- Job: carry a 58 V strip fuse on a flat panel and hold its snap-on cover. 200,000 a year; UL 94 V-0.
- Datum: centre of the foot, x lengthwise, z up.
- Two steel studs at x ±15. Each has an 8 mm hexagon from z 4.5 to 7.5, a 9.2 mm knurl to 8.5, an 8 mm neck to 9.5, then a 10 mm flange. Each brings 5 N m and a 100 N sideways pull.
- Fuse body 16 x 12 mm, underside at z 8.4.
- Screws: 3.5 mm, heads 7 x 2.6 mm, at (20.5, -7.6) or (21, -7.5) and diagonally opposite. They need 1.5 mm of air to live metal.
- Cover: 51.5 x 27.5 mm rim landing at z 9.5. Four hooks at x ±5.8, 2.4 mm wide, reach down to z 4.7; barbs point outward to y ±12.2, with holding faces just below z 6.3.
- Cover's strap: 1.2 x 0.75 mm, ending in a 7 x 1.4 x 0.9 mm crossbar, leaves the cover's +x end at y 8.8.
- Identical bases lock alongside, level.

The studs must resist 5 N m without working loose, so the base is injection moulded round them in flame-retardant PA6 with 30% glass. Sockets 11 mm across flats leave about 1.5 mm of nylon round each hexagon, and the deck fills the groove under each flange.

The underside is cored to 1 mm walls and 0.85 mm ribs, which keeps sections even. The fuse pocket's floor is at z 8.2 under the body's ends, 0.2 mm clear.

Screw holes are 4.2 mm, so both patterns fit. Counterbores with floors at z 4.8 sink the heads to z 7.4, 2.1 mm below the flanges.

Ledges with edges at y ±11.6 give the hooks 0.6 mm of hold. Openings through the deck above them let mould steel form them without slides. The strap's eye, 1.6 x 3.5 mm, passes the crossbar only end first. Dovetail keys and slots, with a sprung catch, join the row.

CAD program (CadQuery, mm):

```python
"""Base."""

import math

import cadquery as cq

LENGTH, WIDTH, CORNER = 51.5, 27.5, 1.2
WALL, THIN = 1.0, 0.85
DRAFT, PLAY = 0.6, 0.1
LEAD_W, LEAD_H = 0.5, 0.9  # chamfers that find the way for the cover
BASE_H, EDGE = 9.5, 0.25
DECK = 1.5
UNDER_DECK = BASE_H - DECK
RIB_FOOT, RIB_X, RIB_Y, SOCKET_AF, SOCKET_IN = 3.5, 13.2, 4.9, 11, 8.2
RIB_GAP = 1.5  # lets the wall behind the side catch spring
WEB_W, WEB_FOOT, WEB_TURN = 2, 1.5, 128  # tie the screw tubes to their neighbours
POCKET_W, POCKET = 16.2, [(9.6, 0), (9.1, 1.3), (6, 1.3), (4, 2.6)]
GUARD_L, GUARD_H, RETURN_TOP, RETURN_FOOT = 19.6, 6, 10.9, 12.3
GUSSET_H, GUSSET_KNEE = 3, 1.7
LATCH_X, LATCH_W, LATCH_IN, LATCH_OUT = 6.2, 5, 9.9, 12.6  # windows for the cover's hooks
LEDGE_Y, LEDGE_Z, LAND = 11.6, 6.3, 0.6  # the hooks reach 0.6 under these ledges
SCREW_X, SCREW_Y, SCREW_HOLE, SCREW_TUBE = 20.7, 7.4, 4.2, 6.4
BORE_D, BORE_FLOOR, BORE_DRAFT = 7.8, 4.8, 1
KEY_PITCH, KEY_W, KEY_NECK, KEY_OUT, KEY_H, KEY_PLAY = 35, 8, 6.6, 1.9, 6.4, 0.15
NOTCH_W, NOTCH_DEEP, STEP_OUT, STEP_Z = 4.3, 1.1, 0.8, 2.5
CATCH_W, CATCH_OUT, CATCH_Z, CATCH_KNEE, CATCH_TOP = 3.4, 1, STEP_Z + 2 * PLAY, 4.3, 7.2
SLOT_Y, SLOT_W, SLOT_L, DIP_L, DIP = 7.4, 1.8, 2.8, 1, 0.15  # takes the strap
SLOT_FLOOR, EYE_TOP = 2, 5.5  # the slot is walled in but for an eye at its foot, half as long as the strap's crossbar
STUD_PITCH, THREAD, PITCH, THREAD_L = 30, 5, 0.8, 11
HEAD_Z, HEAD_AF, DIMPLE_D, DIMPLE = 4.5, 8, 6, 0.3
HEAD_H, KNURL_D, KNURL_H, GROOVE_D = 3, 9.2, 1, 8  # moulded in: hexagon and knurl take the torque, the groove a push or pull
SEAT_D = 10  # a flange on the deck carries the fuse's blade, so the clamp closes through metal
SEAT_H = 2.5
FLANGE_Z, SEAT_Z, BLANK_D = BASE_H - HEAD_Z, BASE_H + SEAT_H - HEAD_Z, THREAD - 0.65 * PITCH  # two heights on the stud, and the diameter of its blank
BREAK = 0.4
HOOK_X = 5.8
STUDS = [cq.Location((side * STUD_PITCH / 2, 0, 0)) for side in (-1, 1)]
INSERTS = [stud * cq.Location((0, 0, HEAD_Z), (0, 0, 1), 30) for stud in STUDS]
KEYS = [cq.Location((side * KEY_PITCH / 2, 0, 0)) for side in (-1, 1)]
SCREWS = [cq.Location((0, 0, 0), (0, 0, 1), turn) * cq.Location((SCREW_X, -SCREW_Y, 0)) for turn in (0, 180)]
SIDE, TO_END = WIDTH / 2, LENGTH / 2 - WALL / 2 - SCREW_X


def put(part, places):
    """Copies of a feature at the places."""
    return cq.Workplane().newObject([part.val().moved(place) for place in places])


def prism(outline, height, angle=-DRAFT):
    """A prism from the outline, up or down, with sharp corners. Its sides draw in by the angle on the way."""
    grow = -abs(height) * math.tan(math.radians(angle))
    solids = []
    for wire in outline.vals():
        if height > 0 and angle > 0:
            solids.append(cq.Solid.extrudeLinear(cq.Face.makeFromWires(wire), cq.Vector(0, 0, height), angle))
        else:
            end = wire.offset2D(grow, "intersection")[0].translate(cq.Vector(0, 0, height))
            solids.append(cq.Solid.makeLoft([wire, end]))
    return cq.Workplane().newObject(solids)


def hexagon(across):
    """A hexagon by its width across flats, with a corner on +x."""
    return cq.Workplane().polygon(6, across / math.cos(math.radians(30)))


def slab(outline, x, thick, foot=0.0, angle=0.0):
    """A plate with the outline (y, z) across x. Its sides draw in by the angle above the height foot."""
    section = cq.Workplane("YZ", origin=(x, 0, 0)).polyline(outline).close()
    if not angle:
        return section.extrude(thick / 2, both=True)
    top = max(z for _, z in outline)
    half = thick / 2 - (top - foot) * math.tan(math.radians(angle))
    wedge = (
        cq.Workplane("XZ")
        .polyline([(x - thick / 2, foot), (x + thick / 2, foot), (x + half, top), (x - half, top)])
        .close()
        .extrude(WIDTH, both=True)
    )
    return section.extrude(thick, both=True).intersect(wedge)


def four(part):
    """A feature and its mirror images about both centre planes."""
    pair = [part.val(), part.val().mirror("YZ")]
    return cq.Workplane().newObject(pair + [one.mirror("XZ") for one in pair])


def keys(root, height, grow=0.0, angle=DRAFT):
    """The two dovetails that stand on y = root, grown all round, and drafted."""
    if angle < 0:  # drawn from the wide end, then turned over
        grow -= height * math.tan(math.radians(angle))
    flare = (KEY_W - KEY_NECK) / 2 / KEY_OUT
    parts = []
    for slope in (0, flare):  # the neck, and the dovetail
        half = [
            (KEY_NECK / 2 + slope * (y - root) + grow * math.hypot(1, slope), y)
            for y in (root - 2 * WALL - grow, root + KEY_OUT + grow)
        ]
        outline = half + [(-x, y) for x, y in half[::-1]]
        parts.append(cq.Workplane().polyline(outline).close().extrude(height, taper=abs(angle)))
    key = parts[0].union(parts[1])
    if angle < 0:
        key = key.mirror("XY").translate((0, 0, height))
    return put(key, KEYS)


def rounded(length, width, corner):
    return cq.Sketch().rect(length, width).vertices().fillet(corner)


def base_block():
    """The base's outside, with the keys that join it to the next holder in a row."""
    return (
        cq.Workplane()
        .placeSketch(rounded(LENGTH, WIDTH, CORNER))
        .extrude(BASE_H, taper=DRAFT)
        .faces(">Z")
        .edges()
        .fillet(EDGE)
        .union(keys(SIDE, KEY_H))
    )


def base_openings():
    """What is sunk into the base from above: counterbores, strap slot, notch and hook windows."""
    sunk = (
        cq.Workplane(origin=(LENGTH / 2, SLOT_Y, BASE_H))
        .rect(2 * (SLOT_L + DIP_L), SLOT_W)
        .extrude(-DIP)
        .edges("|Z")
        .fillet(SLOT_W / 3)
    )
    slot = [(BREAK - SLOT_L, SLOT_FLOOR), (WALL, SLOT_FLOOR), (WALL, BASE_H), (-SLOT_L, BASE_H)]
    sunk = sunk.union(
        slab(slot, 0, SLOT_W, SLOT_FLOOR, -DRAFT)
        .rotate((0, 0, 0), (0, 0, 1), -90)
        .translate((LENGTH / 2, SLOT_Y, 0))
    )
    r = BORE_D / 2
    bore = (
        cq.Workplane(origin=(0, 0, BASE_H))
        .moveTo(r, 0)
        .threePointArc((-r * math.sqrt(0.5), r * math.sqrt(0.5)), (0, -r))
        .lineTo(r, -r)
        .close()
    )
    sunk = sunk.union(put(prism(bore, BORE_FLOOR - BASE_H, BORE_DRAFT), SCREWS))
    notch = cq.Workplane(origin=(0, -SIDE, STEP_Z)).rect(NOTCH_W, 2 * NOTCH_DEEP)
    sunk = sunk.union(prism(notch, BASE_H - STEP_Z))
    window = [(LATCH_IN, LEDGE_Z), (LEDGE_Y, LEDGE_Z), (LEDGE_Y, LEDGE_Z + LAND), (LATCH_OUT, UNDER_DECK), (LATCH_OUT, BASE_H), (LATCH_IN, BASE_H)]
    return sunk.union(four(slab(window, LATCH_X, LATCH_W)))


def sockets(across, height, angle):
    """Hexagons round both studs, with flats towards the ends."""
    outline = hexagon(across).rotate((0, 0, 0), (0, 0, 1), 30)
    return put(prism(outline, height, angle), STUDS)


def pocket(top, width, grow=0.0):
    """The room for the fuse's body, grown towards the ends."""
    half = [(x + grow, top - deep) for x, deep in POCKET]
    return cq.Workplane("XZ").polyline([(-x, z) for x, z in half] + half[::-1]).close().extrude(width / 2, both=True)


def base_body():
    """The base without the room that its studs take."""
    # Cored underside
    core = (
        cq.Workplane()
        .placeSketch(rounded(LENGTH - 2 * WALL, WIDTH - 2 * WALL, CORNER / 2))
        .extrude(UNDER_DECK, taper=DRAFT)
        .cut(prism(cq.Workplane(origin=(0, -SIDE, 0)).rect(NOTCH_W + 2 * THIN, 2 * (NOTCH_DEEP + THIN)), UNDER_DECK))
        .cut(keys(-SIDE, UNDER_DECK, KEY_PLAY + THIN, -DRAFT))
        .union(keys(SIDE, KEY_H - WALL, -THIN))
    )
    base = base_block().cut(core)
    along = [(0, 0, LENGTH - WALL, THIN)] + [(0, y, 2 * RIB_X, THIN) for y in (-RIB_Y, RIB_Y)]
    across = [(x, 0, THIN, WIDTH - WALL) for x in (-RIB_X, RIB_X)] + [(0, -(WALL + RIB_GAP) / 2, THIN, WIDTH - 2 * WALL - RIB_GAP)]
    for x, y, length, width in along + across:
        rib = cq.Workplane(origin=(x, y, RIB_FOOT)).rect(length, width)
        base = base.union(prism(rib, UNDER_DECK - RIB_FOOT))

    # Sockets, moulded round the studs, take the spanner's torque and keep the live heads off the panel
    base = base.union(sockets(SOCKET_AF, UNDER_DECK, -DRAFT)).cut(sockets(SOCKET_IN, HEAD_Z + BREAK, DRAFT))

    # Wells and tubes for the mounting screws
    r, depth = BORE_D / 2 + THIN, SIDE - SCREW_Y - WALL / 2
    well = (
        cq.Workplane()
        .moveTo(TO_END, -math.sqrt(r**2 - TO_END**2))
        .threePointArc((0, r), (-WEB_W, -math.sqrt(r**2 - WEB_W**2)))
        .lineTo(-WEB_W, -depth)
        .lineTo(TO_END, -depth)
        .close()
    )
    well = prism(well, BORE_FLOOR - BASE_H, BORE_DRAFT).translate((0, 0, UNDER_DECK))
    base = base.union(put(well, SCREWS))
    base = base.union(put(prism(cq.Workplane().circle(SCREW_TUBE / 2), BORE_FLOOR), SCREWS))
    # this tube runs into the wall of a dovetail slot
    link = cq.Workplane(origin=(SCREW_X, -SCREW_Y - SCREW_TUBE / 2, 0)).rect(SCREW_TUBE / 2, 1.5 * WALL)
    base = base.union(prism(link, BORE_FLOOR))
    for turn in (0, WEB_TURN):
        web = cq.Workplane(origin=(0, 0, WEB_FOOT)).moveTo(TO_END / 2, 0).rect(TO_END, WEB_W)
        web = prism(web, BORE_FLOOR - WEB_FOOT).rotate((0, 0, 0), (0, 0, 1), turn)
        base = base.union(put(web, SCREWS))
    hole = prism(cq.Workplane().circle(SCREW_HOLE / 2), -BORE_FLOOR).translate((0, 0, BORE_FLOOR))
    base = base.cut(put(hole, SCREWS))

    # Stepped pocket for the fuse's body, between two guard walls
    base = base.union(pocket(UNDER_DECK, POCKET_W + 2 * WALL, THIN)).cut(pocket(BASE_H, POCKET_W))
    guards = (
        cq.Workplane(origin=(0, 0, BASE_H))
        .rarray(1, POCKET_W + WALL, 1, 2)
        .rect(GUARD_L, WALL)
        .extrude(GUARD_H, taper=DRAFT)
    )
    base = base.union(guards)
    guard, crest = (POCKET_W + WALL) / 2, BASE_H + GUARD_H
    end_return = [(guard, BASE_H), (RETURN_FOOT, BASE_H), (RETURN_TOP, crest), (guard, crest)]
    lean = math.tan(math.radians(DRAFT))
    inner = GUARD_L / 2 - WALL + GUARD_H * lean
    lead = (
        cq.Workplane("XZ")
        .polyline([(inner + LEAD_W, crest), (inner - LEAD_H * lean, crest - LEAD_H), (inner - LEAD_H * lean, crest)])
        .close()
        .extrude(SIDE, both=True)
    )
    guide = slab(end_return, (GUARD_L - WALL) / 2, WALL, BASE_H, DRAFT).cut(lead)
    base = base.union(four(guide))
    gusset = [(guard, BASE_H), (LATCH_IN, BASE_H), (LATCH_IN, BASE_H + GUSSET_KNEE), (guard, BASE_H + GUSSET_H)]
    base = base.union(four(slab(gusset, HOOK_X, THIN)))

    # Walls round the strap's slot: two cheeks, and a back that ends above the eye
    length = SLOT_L + THIN - WALL / 2
    cheeks = cq.Workplane(origin=(LENGTH / 2 - WALL / 2 - length / 2, SLOT_Y, SLOT_FLOOR)).rect(length, SLOT_W + 2 * THIN)
    base = base.union(prism(cheeks, UNDER_DECK - SLOT_FLOOR))
    eye = cq.Workplane(origin=(LENGTH / 2 - SLOT_L, SLOT_Y, EYE_TOP)).rect(3 * THIN, SLOT_W - 2 * PLAY)
    base = base.cut(prism(eye, SLOT_FLOOR - EYE_TOP))

    # Ledges for the cover's hooks
    wall = SIDE - WALL / 2
    ledge = [(LEDGE_Y, LEDGE_Z), (wall, LEDGE_Z), (wall, UNDER_DECK), (LEDGE_Y, UNDER_DECK)]
    base = base.union(four(slab(ledge, LATCH_X, LATCH_W))).cut(base_openings())

    # A neighbour's keys slide up into the slots, and its catch snaps over the step in the notch
    base = base.cut(keys(-SIDE, KEY_H + 2 * PLAY, KEY_PLAY))
    back = NOTCH_DEEP - SIDE
    lead_in = [(-SIDE, 0), (back, 0), (back - STEP_OUT, STEP_Z - LAND), (back - STEP_OUT, STEP_Z), (-SIDE, STEP_Z)]
    base = base.cut(slab(lead_in, 0, NOTCH_W))
    catch = [(wall, CATCH_Z), (SIDE + CATCH_OUT, CATCH_Z), (SIDE + CATCH_OUT - 2 * PLAY, CATCH_KNEE), (SIDE - PLAY, CATCH_TOP), (wall, CATCH_TOP)]
    return base.union(slab(catch, 0, CATCH_W, CATCH_Z, DRAFT))


def stud_outline(neck):
    """Half section from the head's dimple to the root of the shank. The neck is rolled down to the groove."""
    knurl, seat, shank = KNURL_D / 2, SEAT_D / 2, BLANK_D / 2
    return [(0, DIMPLE), (DIMPLE_D / 2, DIMPLE), (DIMPLE_D / 2 + DIMPLE, 0), (HEAD_AF / 2, 0), (knurl, BREAK),
            (knurl, HEAD_H + KNURL_H), (neck / 2, HEAD_H + KNURL_H), (neck / 2, FLANGE_Z), (seat, FLANGE_Z),
            (seat, SEAT_Z - 2 * PLAY), (seat - PLAY, SEAT_Z), (shank + 2 * PLAY, SEAT_Z), (shank, SEAT_Z + 2 * PLAY)]


def make_stud():
    start, tip = SEAT_Z + PITCH, SEAT_Z + THREAD_L
    shank = [(BLANK_D / 2, start), (THREAD / 2, start + 2 * PLAY), (THREAD / 2, tip - BREAK), (THREAD / 2 - BREAK, tip), (0, tip)]
    stud = cq.Workplane("XZ").polyline(stud_outline(GROOVE_D) + shank).close().revolve(360, (0, 0), (0, 1))
    flats = cq.Workplane().circle(SEAT_D / 2).extrude(HEAD_H).cut(hexagon(HEAD_AF).extrude(HEAD_H))
    return stud.cut(flats)


result = base_body().cut(put(make_stud(), INSERTS))
```
